Background: a tracked robot's wheels run in pairs, one disc each side of a frame, on an axle that doesn't turn.

From the middle of the axle outward, each way:

- a frame or rocker plate from 22 to 27 mm, with a 12.2 mm hole;
- a loose ring, 5.5 mm long;
- a ball bearing, 12 mm bore and 10 mm wide, from 32.5 to 42.5 mm, which slides on by hand;
- a cap with an 8.5 mm hole, which clamps the whole stack.

The axle must hold the two plates at their distance. On some axles a plastic block with a 21 mm bore fits round the middle.

In the worst bump one disc alone takes 1.32 kN. Mud and water reach the axle. Discs get changed on site with one tool. We need 3,000 a year.

The load acts at the bearing's middle, 37.5 mm out, and bends the axle most at the plate's inner face: 1,320 N × 15.5 mm = 20.5 N·m. On a 12 mm seat that is 121 MPa. The sharp shoulder there may double it, which would reach the yield of mild steel, so I turn the axle from tempered 42CrMo4 bar and zinc plate it.

The middle is 20 mm in diameter and 44 mm long. Its shoulders space the plates, and it passes the 21 mm block.

The seats are turned to 11.97 mm; plating brings them to a sliding fit in the bearing. They end at 41.5 mm, 1 mm inside the bearing's face, so the cap presses on the bearing and not on the axle.

Each end is tapped M8, 14 mm deep. The hole stops 5.5 mm short of the shoulder, leaving the most stressed section solid.

The part in FreeCAD (millimetres):

```python
"""Axle."""

import FreeCAD as App
import Part
from FreeCAD import Vector

FRAME_HALF = 22
PLATE_T = 5
RING_T = 5.5
PLATE_OUT = FRAME_HALF + PLATE_T
WHEEL_BEARING = (12, 32, 10)  # 6201-2RS
BEARING_IN = PLATE_OUT + RING_T
BEARING_OUT = BEARING_IN + WHEEL_BEARING[2]
AXLE_D = 20
AXLE_SEAT = 11.97
AXLE_THREAD = 14
AXLE_HALF = BEARING_OUT - 1  # the caps clamp bearings and plates
LEAD_IN = 0.5


def half_section(points):
    """The section of a round piece, as (radius, z)."""
    corners = [Vector(r, 0, z) for r, z in points]
    return Part.Face(Part.makePolygon(corners + corners[:1]))


def stepped_section(d, half, end_d, end):
    """A bar with a shoulder and a chamfered smaller end on both sides."""
    upper = [(d / 2, half - LEAD_IN), (d / 2 - LEAD_IN, half), (end_d / 2, half), (end_d / 2, end - LEAD_IN), (end_d / 2 - LEAD_IN, end), (0, end)]
    return half_section([(r, -z) for r, z in upper[::-1]] + upper)


d = AXLE_D
end_d = AXLE_SEAT
end = AXLE_HALF

bar = stepped_section(d, FRAME_HALF, end_d, end).revolve(Vector(0, 0, 0), Vector(0, 0, 1), 360)
for z in (end - AXLE_THREAD, -end):
    bar = bar.cut(Part.makeCylinder(4, AXLE_THREAD, Vector(0, 0, z)))  # M8

result = bar
Part.show(result)
```
